- Pours the water from a kettle, and leads steam to a whistle that shuts on its end.
- Datum: the point where its axis meets the body's outside. The axis rises 33° from level.
- Body: 0.5 mm stainless sheet with a 37.6 mm hole. Round it, the inside is curved to 69.5 mm radius in the upright plane, and more gently across. The spout can be put in from inside.
- Whistle: a flat plate 34 mm across closes on the spout's end, 34 mm out, with no gasket. A ring of 32.4 mm bore surrounds that end.
- A hinge bracket with a cradle of 15.5 mm radius sits on the side toward the handle, from 7.4 to 27.5 mm out. It brings in 22 N, half the load on the handle.
- Boiling water and steam, food contact; in plain view.
- 100,000 a year.

The part is wet, seen and welded to stainless, so it is polished 304. It is drawn from 0.5 mm sheet in stages, with an anneal between, as the tube is deep for its width.

The tube is 31 mm across outside, which fits the bracket's cradle and passes the 32.4 mm ring with 0.7 mm a side. Its end is ground flat at 34 mm, because the whistle seals there metal on metal.

At the root the tube steps out to a 37 mm flange, which centres itself in the body's hole with 0.3 mm a side. Behind the flange a lap spreads to 44 mm and is curved like the body's inside. It reaches about 3 mm under the sheet all round: room for a continuous laser weld that both seals and carries the handle's load. Put in from inside, the lap can't be pulled out through the hole.

The model, in CadQuery:

```python
"""Spout."""

import math

import cadquery as cq

BODY_R, WALL_H = 91, 41
SHOULDER_R = 70
SHOULDER_ARCS = [(250, 5), (SHOULDER_R, 55), (22, 30)]  # radius and turn, from the wall to the top
BODY_T, BEND_R = 0.5, 1  # sheet of shell, bottom and spout, and the inside radius of the bends at the flange's step
SPOUT_RISE, SPOUT_R = 33, 15.5
FLANGE_R, FLANGE_TOP = 18.5, 0
SPOUT_L = 34
LAP_R, LAP_BEND = 22, 0.5  # the spout's lap on the shell's inside


def polar(length, angle):
    return cq.Vector(length * math.cos(math.radians(angle)), length * math.sin(math.radians(angle)))


WALL_ARC_R, WALL_ARC_TURN = SHOULDER_ARCS[0]
SHOULDER_CENTRE = cq.Vector(BODY_R - WALL_ARC_R, WALL_H) + polar(WALL_ARC_R - SHOULDER_R, WALL_ARC_TURN)
SPOUT_ROOT = SHOULDER_CENTRE + polar(SHOULDER_R, SPOUT_RISE)
SPOUT = cq.Location((0, -SPOUT_ROOT.x, SPOUT_ROOT.y), (1, 0, 0), 90 - SPOUT_RISE)


def spout_form(inset):
    """All that lies inset or deeper under the spout's outside as it is drawn: a closed tube and a raised flange on the shell's inside."""
    top, step, foot = SPOUT_L + 6 * BODY_T - inset, FLANGE_TOP - inset, -FLANGE_R
    tube_r, flange_r = SPOUT_R - inset, FLANGE_R - inset
    top_bend, root_bend, rim_bend = 5 * BODY_T - inset, BEND_R + inset, BEND_R + BODY_T - inset

    x, z = SHOULDER_CENTRE.x, SHOULDER_CENTRE.y
    r = SHOULDER_R - BODY_T - inset
    h = math.sqrt(r**2 - x**2)
    shoulder = (
        cq.Workplane("XZ")
        .moveTo(0, z - h)
        .threePointArc((x + r, z), (0, z + h))
        .close()
        .revolve(360, (0, 0), (0, 1))
    )
    return (
        cq.Workplane("XZ")
        .moveTo(0, foot)
        .lineTo(flange_r, foot)
        .lineTo(flange_r, step - rim_bend)
        .tangentArcPoint((-rim_bend, rim_bend))
        .lineTo(tube_r + root_bend, step)
        .tangentArcPoint((-root_bend, root_bend))
        .lineTo(tube_r, top - top_bend)
        .tangentArcPoint((-top_bend, top_bend))
        .lineTo(0, top)
        .close()
        .revolve(360, (0, 0), (0, 1))
        .union(cq.Workplane(obj=shoulder.val().moved(SPOUT.inverse)))
        .edges("not(%CIRCLE or %LINE)")  # where the flange meets the shoulder
        .fillet(LAP_BEND + inset)
    )


# It goes through the shell from inside, until its lap lies on the shoulder
lap = cq.Workplane("XY").workplane(offset=-FLANGE_R).circle(LAP_R).extrude(SPOUT_L + FLANGE_R)
result = spout_form(0).intersect(lap).cut(spout_form(BODY_T))
```
